One air hose feeds five thin leads, one for each digit of a rehabilitation glove. This part gathers the leads. It hangs free on them beside the forearm.

- Five bought push-in cartridges for 6 mm tube hold the leads. Each needs a 9.6 mm bore, 9 mm deep, and has a rim 12 mm across outside it. Fingers must reach each rim to free a lead.
- All five leads come from the same side.
- A separate cover with the supply port closes the opposite side. Its locating lip is 1 mm long.
- All five lines must get the same air, from -0.5 to +0.9 bar, with no leak at the cover.
- It should be light and have no sharp corners toward the arm.
- 20,000 a year.

With all leads on one side, the ports stand in a row and open into one shared gallery. A star of ports would be more compact, but some leads would have to turn back.

The ports are 13.5 mm apart, which leaves 1.5 mm between the 12 mm rims. Each barrel is about 12.2 mm across, so its wall round the 9.6 mm bore is 1.2 to 1.4 mm, close to the gallery's 1.2. Behind each cartridge a 4 mm hole leads into the gallery, which is 3.5 mm deep and 10.4 mm wide.

The gallery is open toward the cover, so the part is moulded in ABS without slides: the mould parts at that face and pins form the ports. The cover is then welded to the 1.2 mm rim. At 0.9 bar the air pushes on about 650 mm2 with 58 N. Spread over 144 mm of weld, that is 0.4 N/mm.

The outline is a slot with round ends, 66.8 x 12.8 mm, so its ends have no corners. The gallery's outer edge at the foot of the barrels has a long side toward the arm, and left square it would be a sharp corner there. So this edge has a 0.5 mm radius all round. The gallery stands out only about 0.2 mm past the barrels, less than the radius, so the barrels run 0.5 mm further in to meet it.

The part in OpenSCAD (millimetres):

```openscad
// Junction body. Five ports for the leads, which open into one gallery.

$fn = 96;

LEAD_BORE = 4;
PORTS = 5;
PORT_PITCH = 13.5;
PORT_D = 12.2;
PORT_DEPTH = 10;
JUNCTION_WALL = 1.2;
GALLERY_DEPTH = 3.5;
CARTRIDGE_D = 9.6;
JUNCTION_EDGE_R = 0.5;  // the gallery's outer edge at the foot of the barrels, whose long side lies toward the arm
DRAFT = 1;

GALLERY_X = PORT_DEPTH + JUNCTION_WALL;
COVER_X = GALLERY_X + GALLERY_DEPTH;
GALLERY_W = PORT_D + 0.6;

EPS = 0.01;

// A piece round the X axis, from [x, diameter] points.
module turned(outline) {
    rotate([90, 0, 90])
        rotate_extrude()
            polygon([for (p = outline) [p[1] / 2, p[0]]]);
}

// A slot along the row of ports, with ends of the given outline.
module slot(outline) {
    hull()
        for (k = [0, PORTS - 1])
            translate([0, 0, -k * PORT_PITCH])
                turned(outline);
}

// The gallery's width at x, which narrows from the cover toward the ports.
function drafted(width, x) = width - 2 * (COVER_X - x) * tan(DRAFT);

module gallery_body() {
    r = JUNCTION_EDGE_R;
    edge_x = PORT_DEPTH + r;
    edge_d = drafted(GALLERY_W, edge_x) - 2 * r / cos(DRAFT);
    steps = 24;
    slot(concat(
        [[COVER_X, 0], [PORT_DEPTH, 0]],
        [for (i = [0:steps])
            let (a = -90 + i * (90 - DRAFT) / steps)
            [edge_x + r * sin(a), edge_d + 2 * r * cos(a)]],
        [[COVER_X, GALLERY_W]]
    ));
}

module gallery() {
    width = GALLERY_W - 2 * JUNCTION_WALL;
    slot([
        [GALLERY_X, 0],
        [GALLERY_X, drafted(width, GALLERY_X)],
        [COVER_X, width],
        [COVER_X + EPS, width],
        [COVER_X + EPS, 0]
    ]);
}

module port_hole() {
    turned([
        [-EPS, 0],
        [-EPS, CARTRIDGE_D + 0.6],
        [0, CARTRIDGE_D + 0.6],
        [0.5, CARTRIDGE_D],
        [PORT_DEPTH - 1, CARTRIDGE_D - 0.16],
        [PORT_DEPTH - 1, LEAD_BORE],
        [GALLERY_X + 0.5, LEAD_BORE - 0.1],
        [GALLERY_X + 0.5, 0]
    ]);
}

module port_barrel() {
    end = PORT_DEPTH + JUNCTION_EDGE_R;  // far enough in to meet the rounded edge
    turned([[0, 0], [0, PORT_D - 0.2], [end, PORT_D + 0.1], [end, 0]]);
}

module ports() {
    for (k = [0:PORTS - 1])
        translate([0, 0, -k * PORT_PITCH])
            children();
}

difference() {
    union() {
        gallery_body();
        ports() port_barrel();
    }
    gallery();
    ports() port_hole();
}
```
